- Holds a steered front wheel's knuckle at the end of an axle beam.
- Datum: kingpin axis (upright), at axle height.
- Beam: 40 x 40 mm steel tube, its end face 41 mm inboard of the axis, centred at axle height; welded.
- Kingpin: 16 mm, held above and below the knuckle. Its nut draws the ears together until its washer meets the end of the shank, 77.4 mm below the head.
- Stack on the pin: knuckle from -24 to +24 mm, lever to +34, thrust washer to +36. Its height scatters by up to 1.2 mm; shims below the knuckle must be able to leave 0.3 to 0.5 mm of play.
- The knuckle's inboard end is a disc 66 mm across, cut flat at ±24 mm, 17 mm inboard of the axis. It turns up to 30 degrees.
- Hard bump: 1.84 kN upward, 60 mm outboard of the axis.
- Road salt and grit. 200 a year.

A strip bent to a U gives both ears and the back in one piece. It is 8 mm thick and 40 mm wide, like the beam. The bump lifts the top ear and, by leverage, pushes it inboard with 1.6 kN. At the beam's upper edge that makes 1,840 N x 37 mm + 1,600 N x 20 mm = 100 N m, or 234 MPa. S235 would be at its yield, so I take S355.

The inside gap is 61.5 mm, 1.5 mm more than the bare stack. That covers the 1.2 mm scatter and leaves 0.3 mm for play, so shims do the fitting. Nothing is left for a narrow bend, nor for the kingpin's nut: the ears measure 77.5 mm overall, and the nut draws them in by 0.1 mm. As drawn, the tallest stack therefore keeps only 0.2 mm of play, which misses the need. After welding, and before the holes are machined, the ears must be set to a gap of 61.6 to 62 mm; thicker shims take up the excess.

An inner radius of 16 mm would foul the knuckle at full lock; 8 mm clears. The MC grade bends at that radius.

Both 16 mm holes are machined after welding, in one line, so weld distortion does not tilt the pin. In the same set-up the lower ear is spot-faced underneath, 26 mm across, to 77.5 mm over both ears. Otherwise the nut would draw a 62 mm gap in by 0.6 mm, more than the play, and the steering would bind.

CAD program (build123d, mm):

```python
"""Yoke."""

import math
from build123d import *

AXLE_Z = 165
BEAM = 40
KINGPIN_D = 16
KNUCKLE_H = 48
LEVER_T = 10
YOKE_T = 8
YOKE_BACK = 41
LEVER_Z = AXLE_Z + KNUCKLE_H / 2
KINGPIN_PLAY, KINGPIN_SHIM = 0.5, 1  # shims of up to 2.7 are picked to leave 0.3 to 0.5 of end play under each knuckle
YOKE_LOW, YOKE_HIGH = AXLE_Z - KNUCKLE_H / 2 - KINGPIN_PLAY - KINGPIN_SHIM, LEVER_Z + LEVER_T + 2
UP = (Align.CENTER, Align.CENTER, Align.MIN)
Z = Vector(0, 0, 1)


def at(point, way=Z, x=None):
    """A place whose z axis points the given way."""
    return Location(Plane(point, x_dir=x, z_dir=way))


def outline(points):
    """A sketch through the corners (u, v) or (u, v, radius)."""
    edges, ends = [], []
    for a, b, c in zip(points[-1:] + points[:-1], points, points[1:] + points[:1]):
        corner = Vector(b[:2])
        u, v = (Vector(a[:2]) - corner).normalized(), (Vector(c[:2]) - corner).normalized()
        cut = b[2] / math.tan(math.radians(u.get_angle(v)) / 2) if len(b) > 2 else 0
        ends.append((corner + u * cut, corner + v * cut))
        if cut > 1e-6:
            edges.append(Edge.make_tangent_arc(ends[-1][0], -u, ends[-1][1]))
    edges += [Edge.make_line(a[1], b[0]) for a, b in zip(ends, ends[1:] + ends[:1]) if (a[1] - b[0]).length > 1e-6]
    face = Face(Wire(edges))
    return Sketch([face if face.normal_at().Z > 0 else -face])


def pegs(d, length, places, way=Z, mode=Mode.ADD):
    """Cylinders that start at the places and run the given way."""
    with Locations(*[at(Vector(p), way) for p in places]):
        Cylinder(d / 2, length, align=UP, mode=mode)


def holes(d, depth, places, way=Z):
    pegs(d, depth, places, way, Mode.SUBTRACT)


def folded(points, t, radius=None):
    """The section of a bent sheet: one face runs through the points, and the metal lies to their left."""
    radius, line = radius or t, [Vector(p) for p in points]
    ways = [(b - a).normalized() for a, b in zip(line, line[1:])]
    near, far = [], []
    for p, u, v in zip(line, ways[:1] + ways, ways + ways[-1:]):
        q, turn = p + Z.cross(u + v) / (1 + u.dot(v)) * t, u.cross(v).Z
        radii = (0, 0) if abs(turn) < 1e-9 else (radius + t, radius) if turn > 0 else (radius, radius + t)
        near.append((p.X, p.Y, radii[0]))
        far.append((q.X, q.Y, radii[1]))
    return outline(near + far[::-1])


low, high = YOKE_LOW - YOKE_T - AXLE_Z, YOKE_HIGH + YOKE_T - AXLE_Z
with BuildPart() as yoke:
    extrude(Plane.XZ * folded([(20, high), (-YOKE_BACK, high), (-YOKE_BACK, low), (20, low)], YOKE_T, 8), BEAM / 2, both=True)
    ear = [(-50, -BEAM / 2), (-20, -BEAM / 2), (15, -14, 13), (15, 14, 13), (-20, BEAM / 2), (-50, BEAM / 2)]
    extrude(outline(ear), 60, both=True, mode=Mode.INTERSECT)
    holes(KINGPIN_D, high - low, [(0, 0, low)])

result = yoke.part
```
